Background: a small robot's gearbox folds its train back and forth between two parallel axes, 11.25 mm apart. This gear idles on the output axis, on a 2.5 mm steel pin that joins the two halves of the output shaft. Heights are in mm from the case's seam.

- Driven by an acetal pinion: 9 teeth, module 0.5, 20 degrees, shift +0.4, from -2.75 to 1.2. Reduction 4:1.
- Drives an acetal wheel: 20 teeth, module 0.75, 25 degrees, shift -0.1, from 3.0 to 4.8. Reduction 2:1.
- The shaft's halves face it at -6.15, with a 4 mm nose, and at 5.15.
- Below -1.7 a crown gear comes within 4.15 mm of this axis.
- It carries 0.02 N m at stall and turns at 800 rpm, greased.
- Quantity: 40,000 a year.

The ratios and the mating teeth give 36 teeth at module 0.5 and 10 teeth at module 0.75. Both fit the 11.25 mm centres. The material is nylon, because both mates are acetal.

The wheel lies from -1.2 to 1.0, inside the driving pinion's length and 0.5 mm above the crown gear. The small pinion goes on to 4.85 to cover the next wheel. Below, a hub only 6.4 to 6.55 mm in diameter passes the crown gear and reaches the shaft's nose at -6. The whole gear is 10.85 mm long in an 11.3 mm gap, so it floats 0.45 mm and cannot be clamped.

A straight bore that long would hold on to its core pin. The first 3.8 mm from the hub's end are therefore tapered, from 2.74 to 2.62 mm. The remaining 7 mm are straight and lie under both sets of teeth, where the load is. The gate is on the hub's end at a radius of 2.6 mm, outside the nose.

CAD program (build123d, mm):

```python
"""Second gear."""

import math
from build123d import *

CUT = Mode.SUBTRACT
BASE = (Align.CENTER, Align.CENTER, Align.MIN)
PIN_PLAY = 0.12
OUTPUT_PIN_D = 2.5
FINE, COARSE = (0.5, 20, 0.4), (0.75, 25, 0.1)  # module, pressure angle and the pinion's shift of the two fast and the two slow stages
BACKLASH, TIP_CLEARANCE = 0.16, 0.2
FIRST_Z = (9, 36)
SECOND_Z = (10, 20)
SECOND_HUB_D = 6.4
SECOND_LEVELS = (-6, -1.2, 1, 4.85)  # hub end, wheel, pinion, top
SECOND_DRAFT_L = 3.8  # so much of its bore is drafted


def rod(d, z, at=((0, 0),), mode=Mode.ADD, top=None):
    """Upright cylinders between two heights; cones if top is another diameter."""
    with Locations(*[(x, y, z[0]) for x, y in at]):
        if top is None:
            Cylinder(d / 2, z[1] - z[0], align=BASE, mode=mode)
        else:
            Cone(d / 2, top / 2, z[1] - z[0], align=BASE, mode=mode)


def polar(r, angle):
    return (r * math.cos(angle), r * math.sin(angle))


def teeth(count, z, form, wheel=False, phase=0.0):
    """An involute pinion or its wheel, with round roots and a tooth on +x, or phase pitches further; strongly shifted pinions have shortened tips."""
    module, pressure, shift = form[0], math.radians(form[1]), -form[2] if wheel else form[2]
    pitch_r = module * count / 2
    base_r = pitch_r * math.cos(pressure)
    tip_r = pitch_r + module * min(1 + shift, 1.25)
    floor_r = pitch_r + module * (shift - 1)  # as deep as the mate's tips reach
    involute = lambda a: math.tan(a) - a
    thick = module * (math.pi / 2 + 2 * shift * math.tan(pressure)) - BACKLASH / 2
    half = lambda r: thick / 2 / pitch_r + involute(pressure) - involute(math.acos(min(1, base_r / r)))
    start_r = max(base_r, floor_r)
    flank = (start_r, (start_r + tip_r) / 2, tip_r)
    step = 2 * math.pi / count
    edges = []
    for k in range(count):
        a = (k + phase) * step
        up, down = ([polar(r, a + s * half(r)) for r in flank] for s in (-1, 1))
        root = [polar(floor_r, a + half(floor_r)), polar(floor_r - TIP_CLEARANCE, a + step / 2), polar(floor_r, a + step - half(floor_r))]
        edges += [Edge.make_three_point_arc(*up), Edge.make_line(up[2], down[2]), Edge.make_three_point_arc(*down[::-1]), Edge.make_three_point_arc(*root)]
        if start_r > floor_r:
            edges += [Edge.make_line(down[0], root[0]), Edge.make_line(root[2], polar(start_r, a + step - half(start_r)))]
    return Pos(Z=z) * Face(Wire(edges))


end, wheel, pinion, top = SECOND_LEVELS
with BuildPart() as gear:
    rod(SECOND_HUB_D, (end, wheel), top=SECOND_HUB_D + 0.15)
    extrude(teeth(FIRST_Z[1], wheel, FINE, wheel=True), amount=pinion - wheel)
    extrude(teeth(SECOND_Z[0], pinion, COARSE, phase=0.5), amount=top - pinion)
    rod(OUTPUT_PIN_D + PIN_PLAY, (end, top), mode=CUT)
    rod(OUTPUT_PIN_D + 2 * PIN_PLAY, (end, end + SECOND_DRAFT_L), top=OUTPUT_PIN_D + PIN_PLAY, mode=CUT)

result = gear.part
```
